Two clear windows in a toy drone's nose let its lamps be seen from the ground, which makes 400,000 a year. Each sits in an oblong opening of 10.2 x 5.0 mm in a wall 1.4 mm thick; the opening is split at mid-height between a lower and an upper shell, which close over the window during assembly. Measured from the wall's inner face at the opening's centre, stops stand 1.3 mm behind, about 3.5 mm to each side. The window must also hold a 3 mm round lamp, 5.2 mm long with a 3.8 mm collar, 1 mm thick, at its back, centred and pointing forward, and withstand a thumb pressing with 30 N from outside.

The piece must be clear and must survive a thumb and a crash, so it is moulded in polycarbonate, which is far tougher than acrylic.

The front is 10 x 4.8 mm at the flange, 0.1 mm a side inside the opening. It stands about 0.6 mm proud of the wall, with its edge rounded by 0.9 mm so that it does not catch.

A flange of 11 x 6.4 x 1.0 mm lies between the wall and the stops with 0.3 mm of play. It cannot leave forward, and the 30 N passes straight through it into the stops. The split opening lets the flange be trapped without screws or glue.

A round socket 5.2 mm across behind the flange takes the lamp in a bore of 3.15 mm at its blind end. The bore ends 1.3 mm short of the front face, so the lamp's dome sits close behind the window. The lamp's collar stays outside, against the socket's end, and sets the depth. The bore is at least 0.15 mm wider than the lamp and does not grip it, so a drop of glue holds the lamp in.

Polycarbonate shrinks onto the bore's 4.3 mm long core, and a straight bore would drag along that whole length as the piece is pushed off. The front, the socket and the bore therefore have 0.5° of draft each. The bore widens from 3.15 mm at its blind end to 3.23 mm at its mouth, where the lamp's 3.8 mm collar still rests on the socket's end. The front and the socket each narrow by only 0.04 mm away from the flange.

The model, in FreeCAD:

```python
"""Nose lens."""

import math
import FreeCAD as App
import Part
from FreeCAD import Vector

NOSE_LENS = (10, 4.8)
LENS_T = 2.2
LENS_FLANGE = (0.5, 0.8)
LENS_FLANGE_T = 1.0
LAMP_D = 3
LAMP_SOCKET_D = 5.2
LAMP_SOCKET_Z = -3.4
LAMP_DEPTH = 4.3
LENS_DRAFT = 0.5  # of the front, the socket and the bore


def lean(height, angle):
    return height * math.tan(math.radians(angle))


def pillar(x, y, z0, z1, d, angle):
    """A round boss or hole of diameter d at z0 that narrows by angle toward z1."""
    height = abs(z1 - z0)
    return Part.makeCone(d / 2, d / 2 - lean(height, angle), height, Vector(x, y, z0), Vector(0, 0, z1 - z0))


def slot(length, width):
    """The face of a slot along x, centred on the origin."""
    r = width / 2
    c = length / 2 - r
    return Part.Face(Part.Wire([
        Part.LineSegment(Vector(-c, -r, 0), Vector(c, -r, 0)).toShape(),
        Part.Arc(Vector(c, -r, 0), Vector(c + r, 0, 0), Vector(c, r, 0)).toShape(),
        Part.LineSegment(Vector(c, r, 0), Vector(-c, r, 0)).toShape(),
        Part.Arc(Vector(-c, r, 0), Vector(-c - r, 0, 0), Vector(-c, -r, 0)).toShape(),
    ]))


def lens(size):
    """A lens that faces +z, with its flange and the socket for its lamp. Its origin is the middle of the flange's front face, 0.2 mm behind the wall's inner face."""
    # the front's walls lean in from the flange
    r = size[1] / 2
    top_r = r - lean(LENS_T, LENS_DRAFT)
    c = size[0] / 2 - r
    middle = Part.Face(Part.makePolygon([
        Vector(-c, -r, 0),
        Vector(-c, r, 0),
        Vector(-c, top_r, LENS_T),
        Vector(-c, -top_r, LENS_T),
        Vector(-c, -r, 0),
    ])).extrude(Vector(2 * c, 0, 0))
    half_cone = Part.makeCone(r, top_r, LENS_T, Vector(0, 0, 0), Vector(0, 0, 1), 180)
    right = half_cone.rotated(Vector(0, 0, 0), Vector(0, 0, 1), -90).translated(Vector(c, 0, 0))
    left = half_cone.rotated(Vector(0, 0, 0), Vector(0, 0, 1), 90).translated(Vector(-c, 0, 0))
    front = middle.multiFuse([right, left]).removeSplitter()
    front = front.makeFillet(0.9, [e for e in front.Edges if e.CenterOfMass.z > LENS_T - 0.01])

    flange = slot(*(s + 2 * f for s, f in zip(size, LENS_FLANGE))).extrude(Vector(0, 0, -LENS_FLANGE_T))
    socket = pillar(0, 0, -LENS_FLANGE_T, LAMP_SOCKET_Z, LAMP_SOCKET_D, LENS_DRAFT)
    part = flange.multiFuse([front, socket]).removeSplitter()
    # the bore is narrowest at its blind end, where it still clears the lamp
    mouth = LAMP_D + 0.15 + 2 * lean(LAMP_DEPTH, LENS_DRAFT)
    bore = pillar(0, 0, LAMP_SOCKET_Z, LAMP_SOCKET_Z + LAMP_DEPTH, mouth, LENS_DRAFT)
    return part.cut(bore).removeSplitter()


def make_nose_lens():
    return lens(NOSE_LENS)


result = make_nose_lens()
Part.show(result)
```
